Two folding blades of a 279 mm aircraft propeller need a hub piece that joins them to the shaft, for 40 aircraft a year. With its centre on the shaft as datum, the blades pivot 23 mm out on each side, on M3 screws with an 11 mm plain shank of 3 mm diameter, square to the shaft. Each blade root is 8 mm wide along the pivot; its heel ends 4 mm inboard of the pivot, with a square front corner 3.5 mm forward and its rear corner rounded to a radius of 3.4 mm, and the blade must fold right back yet lean only about 5° forward. Behind is a 16 mm hub face with an 8 mm stud that stands out 14.5 mm, threaded over its last 9 mm for a nut, and two 2 mm drive pins 6 mm either side of centre. At 9,000 rpm each blade pulls with 259 N, and the motor gives 0.32 N m.

Each blade's 259 N passes through two thin lugs, so this is metal: 6061-T6, milled from a block. At 40 a year no forging die is worth having.

The bar is 54 × 12 × 8 mm with rounded ends. An 8.2 mm slot takes each blade root with 0.2 mm of play and leaves lugs 1.9 mm thick. Across the 3 mm pivot hole the two lugs keep 2 × 1.9 × 5 = 19 mm², so the pull gives 14 MPa, far below the alloy's yield of about 275.

The slot's floor is 18.7 mm from the centre, 0.3 mm clear of the blade's heel. Leaning forward, the root's square corner meets it at about 5°, so the floor is the stop and no extra piece is needed.

The 8 mm thickness leaves 6.5 mm of stud for the nut. The centre hole is 8.1 mm, and two 2.1 mm holes take the drive pins, which carry 27 N each at full torque.

The part in OpenSCAD (millimetres):

```openscad
// Yoke.

$fn = 96;

YOKE_T = 8;
YOKE_H = 12;
BLADE_PIN_X = 23;
BLADE_ROOT = 8;
BLADE_PIN = 3;
FORK_PLAY = 0.2;
HEEL_PLAY = 0.3;
FORK_FLOOR = BLADE_PIN_X - BLADE_ROOT / 2 - HEEL_PLAY;
STUD_D = 8;
DRIVE_PIN_X = 6;
DRIVE_PIN_D = 2;
eps = 0.01;

module profile() {
    difference() {
        hull()
            for (x = [-BLADE_PIN_X, BLADE_PIN_X])
                translate([x, 0]) circle(d = YOKE_T);
        for (x = [-BLADE_PIN_X, BLADE_PIN_X])
            translate([x, 0]) circle(d = BLADE_PIN);
    }
}

module hole(r) {
    cylinder(r = r, h = YOKE_T + 2 * eps, center = true);
}

module yoke() {
    difference() {
        rotate([90, 0, 0])
            linear_extrude(height = YOKE_H, center = true)
                profile();
        for (x = [-FORK_FLOOR - 10, FORK_FLOOR + 10])
            translate([x, 0, 0])
                cube([20, BLADE_ROOT + FORK_PLAY, 2 * YOKE_T], center = true);
        hole(STUD_D / 2 + 0.05);
        for (x = [-DRIVE_PIN_X, DRIVE_PIN_X])
            translate([x, 0, 0]) hole(DRIVE_PIN_D / 2 + 0.05);
    }
}

yoke();
```
